Needed at 400,000 a year, two to each pair of pruning shears, this piece holds one end of the opening spring on a bowed steel lever. Take the spring's axis as X, with X = 0 where the end coil sits: the lever's edge crosses the axis at X 2.9, is 4 mm thick and curves round the spring with a radius of about 6 mm, and the steel behind it is 7.7 mm wide. The spring is 9.5 mm outside and 7.3 mm inside, 49 mm long when free and 28 mm when shut, and pushes with 13 to 44 N; as the tool opens, each seat tilts by 17°, and the spring must neither buckle nor drop out, even in mud and rain.

The seat has to clip onto a curved edge and steer a slender spring, a shape that zinc die casting gives in one shot. Zinc also bends enough for crimping.

A 10 mm flange backs the end coil. The spigot is 7.5 mm in diameter for its first 2 mm, tight in the 7.3 mm coil, so the spring stays on. It then tapers to 5.5 mm at 8 mm, which leads the spring on and leaves it room to bow when the seats tilt. Two such spigots guide 16 of the shut spring's 28 mm.

Behind the flange is a dome 4.5 mm deep, or 4.4 mm once a 4.1 mm slot that follows the lever's edge has taken its crown. Its cheeks reach 1.5 mm over the steel on the axis, and are crimped tight after the boss is slipped on. A 3 mm hole cores out the spigot.

The model, in OpenSCAD:

```openscad
// Spring boss. The same on both bows. The origin is the shears' pivot: the end coil sits at X = 14, and the spring's axis is at Y = -27.

$fn = 96;

SPRING_Y = -27;
SEAT_X = 14;
BOSS_D = 10;
BOSS_H = 4.5;
BOSS_R = 4;
BOSS_SLOT = 4.1;  // slips on the strip; its cheeks are then crimped tight
SPIGOT_D = 7.5;  // tight in the end coils
SPIGOT_GRIP = 2;
SPIGOT_L = 8;  // the two guide 16 of the shut spring's 28 mm
SPIGOT_TIP = 5.5;
SPIGOT_BORE = 3;
WINDOW = [[12, -35, 10], [18.5, -27.5, 6], [11, -17, 16]];
BUTT_X = 1;  // sets where the strip's outline starts, clear of the boss
// The strip around the window, as far as the boss reaches
STRIP = [
    [-BUTT_X, -35, 0], each WINDOW, [-5, -16.5, 0], [-5, -10, 0],
    [22, -10, 0], [22, -40, 0], [-BUTT_X, -40, 0]
];

function unit(v) = v / norm(v);
function xy(p) = [p.x, p.y];

// Points of the arc that rounds a corner between its two neighbours
function rounded(before, corner, after, radius) =
    let (
        back = unit(before - corner),
        ahead = unit(after - corner),
        half = acos(back * ahead) / 2,
        start = corner + back * radius / tan(half),
        centre = corner + unit(back + ahead) * radius / sin(half),
        from = atan2(start.y - centre.y, start.x - centre.x),
        sweep = sign(cross(ahead, back)) * (180 - 2 * half),
        steps = ceil(abs(sweep) * $fn / 360)
    )
    [for (i = [0:steps])
        let (a = from + sweep * i / steps)
        centre + radius * [cos(a), sin(a)]];

// Lines and tangent arcs through corners x, y, radius.
function contour(corners) =
    let (n = len(corners))
    [for (i = [0:n - 1])
        let (corner = corners[i])
        each corner[2] == 0
            ? [xy(corner)]
            : rounded(xy(corners[(i + n - 1) % n]), xy(corner), xy(corners[(i + 1) % n]), corner[2])];

module boss() {
    // x along the spring's axis, y the radius
    outline = contour([
        [BOSS_H, 0, 0], [BOSS_H, BOSS_D / 2 - 0.1, BOSS_R], [0, BOSS_D / 2, 0],
        [0, SPIGOT_D / 2, 0], [-SPIGOT_GRIP, SPIGOT_D / 2, 0],
        [-SPIGOT_L, SPIGOT_TIP / 2, 0.8], [-SPIGOT_L, SPIGOT_BORE / 2, 0],
        [0, SPIGOT_BORE / 2 - 0.2, 0.5], [0, 0, 0]
    ]);
    translate([SEAT_X, SPRING_Y, 0])
        rotate([0, 90, 0])
            rotate_extrude()
                polygon([for (p = outline) [p.y, p.x]]);
}

module strip() {
    linear_extrude(BOSS_SLOT, center = true)
        polygon(contour(STRIP));
}

difference() {
    boss();
    strip();
}
```
